When a small two-wheeled robot stops hard it can pitch forward. This part catches it before the deck's front edge hits the floor. Datum: the deck's underside, on the axis of the fixing hole.
- The underside is flat and level, 12.3 mm above the floor.
- The fixing hole is a 2.5 mm pilot for an M3 screw, with 7 mm of plastic.
- The wheel axle runs 23 mm behind the hole, and the deck's front edge lies 37 mm ahead of it.
- In level running the part must clear floor joints 1 mm high, with at least 0.5 mm to spare.
- In a pitch it carries up to 4.4 N, the whole weight with payload, while sliding in any direction on smooth floors and tables.
- It wears, so it must come off with a hand tool.
- 100 a year.

Sliding in any direction calls for a round shape, so this is a dome of 11 mm radius, cut off at 10.3 mm height. That leaves 2 mm above the floor, or 1 mm over a joint.

The dome's lowest edge lies 26.9 mm ahead of the axle and touches at about 4 degrees of pitch. The deck's front edge is then still nearly 8 mm up.

One M3 x 10 screw holds it. The head sits in a 6.2 mm bore on a 3.4 mm floor, which leaves 6.6 mm of screw for the deck's 7 mm. The head ends 3.9 mm inside the dome, so it can't scratch a table even after much wear.

PLA is enough for 4.4 N, and a worn skid is cheap to print again. It prints with its flat face on the bed and needs no support.

CAD program (build123d, mm):

```python
"""Skid. A dome that rises from the deck's underside at z = 0, with its screw sunk in it"""

from build123d import *

M3_CLEAR = 3.4
LEAD_IN = 0.4
TYRE_BORE, TYRE_CORD = 48, 3  # as fitted: a 45 x 3 O-ring, stretched
AXLE_Z = TYRE_BORE / 2 + TYRE_CORD
DECK_T = 3
AXLE_OVER_DECK = 11.7
LOWER_TOP = AXLE_Z - AXLE_OVER_DECK
LOWER_Z = LOWER_TOP - DECK_T
SKID_R = 11
SKID_CLEAR = 2
SKID_FLOOR = 3.4
SKID_BORE = 6.2

with BuildPart() as skid:
    with BuildSketch(Plane.XZ):
        Circle(SKID_R)
        Rectangle(SKID_R, LOWER_Z - SKID_CLEAR, align=Align.MIN, mode=Mode.INTERSECT)
    revolve(axis=Axis.Z)
    with Locations((0, 0, LOWER_Z - SKID_CLEAR)):
        CounterBoreHole(M3_CLEAR / 2, SKID_BORE / 2, LOWER_Z - SKID_CLEAR - SKID_FLOOR)
    chamfer(skid.faces().sort_by(Axis.Z)[-1].inner_wires()[0].edges(), LEAD_IN)

result = skid.part
```
